The free end of a weapon motor's 4 mm shaft whips under belt pull unless something steadies it. Design that support; one is needed a year.

With x rearward and z up from the floor, in mm, the shaft lies at (27.4, 26) and turns at 23,200 rpm in a 624 bearing, 13 across and 5 wide. The bearing goes in from the motor's side. An upright of the chassis stands 8.5 mm outward of the bearing's motor-side face, and the three M3 screws named below lie 4 mm outward of that face. The support takes about 40 N, forward and upward.

It stands on the base at z 6 and slides 1.5 each way with the motor. One M3 screw from below clamps it at x 16.5, and two M3 screws through the back panel (face at x 44) pull it rearward at z 12 and 32.5. The motor warms by some 40 K in a fight, and the bearing must not come loose. It must also come off the bearing by hand tools, so that the belt can be changed.

A plain press fit in plastic slackens as the plastic warms, so this bearing has to be clamped. I route the block from 8 mm HDPE, with a seat 13 mm across and 5 mm deep. Behind it a 10 mm hole leaves a shoulder for the outer ring and clears the shaft.

A 3 mm slit runs from the front edge to the seat. A 3 × 20 mm screw from the top crosses it, free in the upper half and biting in the lower, and draws the seat closed. Heat eases the grip a little. HDPE grows by about 0.14 mm per metre and kelvin more than steel, so over 40 K the seat gains 0.07 mm on the bearing. The screw holds some 15 mm of plastic to steel's growth, which is 0.08 mm at the screw and half of that at the bearing, halfway to the hinge behind the seat. The spring of the jaws must take up the other 0.03 mm, or 0.06 mm at the screw. So the screw is turned an eighth of a turn past first grip, about 0.17 mm, and is nipped up again before each event, because HDPE creeps.

The upright leaves only 0.5 mm beside the block. To change the belt, the motor's plug is parted, the block's three M3 screws and the three of the mount at the motor's other end come out, and the motor is lifted out with both on it; then, with the pinch screw slack, the block slides off the bearing and frees the belt there. At the weapon the belt comes off over a disc, once the rotor's shaft is drawn out.

The rear edge stops 1.5 mm short of the back panel for the belt's take-up. The three M3 screws are turned often, so they get brass inserts in 4 mm bores, 6.5 mm deep. The top is at z 37, which leaves 4.5 mm above the upper insert's axis.

CAD program (CadQuery, mm):

```python
"""Bearing mount. X and Y are the robot's x and z; Z points away from the motor, from the face that takes the bearing."""

import cadquery as cq

BASE_Z, BASE_T = 3, 3
FLOOR = BASE_Z + BASE_T
MOUNT_T = 8
BACK_X = 44
LEAD_IN = 0.4
MOTOR = (27.4, 26)                          # 74.7 from the rotor, where a new HTD 276-3M belt is tight
SMALL_PILOT, SMALL_CLEAR, SMALL_SINK = 2.3, 3.2, 6
TAKE_UP = 1.5                               # each way: forward to fit the belt, back to take up 3 of its length or 0.9 of wear
MOUNT_FRONT, MOUNT_REAR, MOUNT_BASE_X = 12, BACK_X - TAKE_UP, 16.5
STEADY_BACK_Z = (12, 32.5)
INSERT_D = 4
INSERT_L = 6
STEADY_HOLE_D, STEADY_TOP, PINCH_X, PINCH_L, SLIT_W = 10, 37, MOTOR[0] - 10, 20, 3
STEADY_BEARING_D, STEADY_BEARING_W = 13, 5  # 624 bearing


def drill(at, along, d, depth):
    """A drilled hole, with its point, to cut from the piece."""
    bit = (
        cq.Workplane("XZ")
        .polyline([(0, 0), (d / 2, 0), (d / 2, depth), (0, depth + 0.3 * d)])
        .close()
        .revolve(360, (0, 0, 0), (0, 1, 0))
    )
    plane = cq.Plane(origin=at, xDir=(0, 0, 1), normal=along)
    return cq.Workplane(obj=bit.val().moved(plane.location))


def make_bearing_mount():
    """Steadies the free end of the weapon motor's shaft. A screw across the slit pinches the bearing, and the spring of the jaws keeps the grip as the plastic warms;
    with it slack, the mount slides off and frees the belt"""
    mount = (
        cq.Workplane("XY", origin=(MOUNT_FRONT, FLOOR, 0))
        .box(MOUNT_REAR - MOUNT_FRONT, STEADY_TOP - FLOOR, MOUNT_T, centered=False)
        .copyWorkplane(cq.Workplane("YX", origin=(*MOTOR, 0)))
        .cboreHole(STEADY_HOLE_D, STEADY_BEARING_D, STEADY_BEARING_W)
        .faces("<Z").edges("%CIRCLE").chamfer(LEAD_IN)
        .edges("|Z and <X and >Y").fillet(2)
    )

    slit = (
        cq.Workplane("XY", origin=(MOUNT_FRONT, MOTOR[1] - SLIT_W / 2, 0))
        .box(MOTOR[0] - MOUNT_FRONT, SLIT_W, MOUNT_T, centered=False)
    )
    mount = mount.cut(slit)

    # For the brass inserts of a motor mount's two draw screws and its clamp screw
    for z in STEADY_BACK_Z:
        mount = mount.cut(drill((MOUNT_REAR, z, MOUNT_T / 2), (-1, 0, 0), INSERT_D, INSERT_L + 0.5))
    mount = mount.cut(drill((MOUNT_BASE_X, FLOOR, MOUNT_T / 2), (0, 1, 0), INSERT_D, INSERT_L + 0.5))

    # Pinch screw
    pinch = (PINCH_X, STEADY_TOP, MOUNT_T / 2)
    return (
        mount.cut(drill(pinch, (0, -1, 0), SMALL_PILOT, PINCH_L))
        .copyWorkplane(cq.Workplane("ZX", origin=pinch))
        .cskHole(SMALL_CLEAR, SMALL_SINK, 90, depth=STEADY_TOP - MOTOR[1])
    )


result = make_bearing_mount()
```
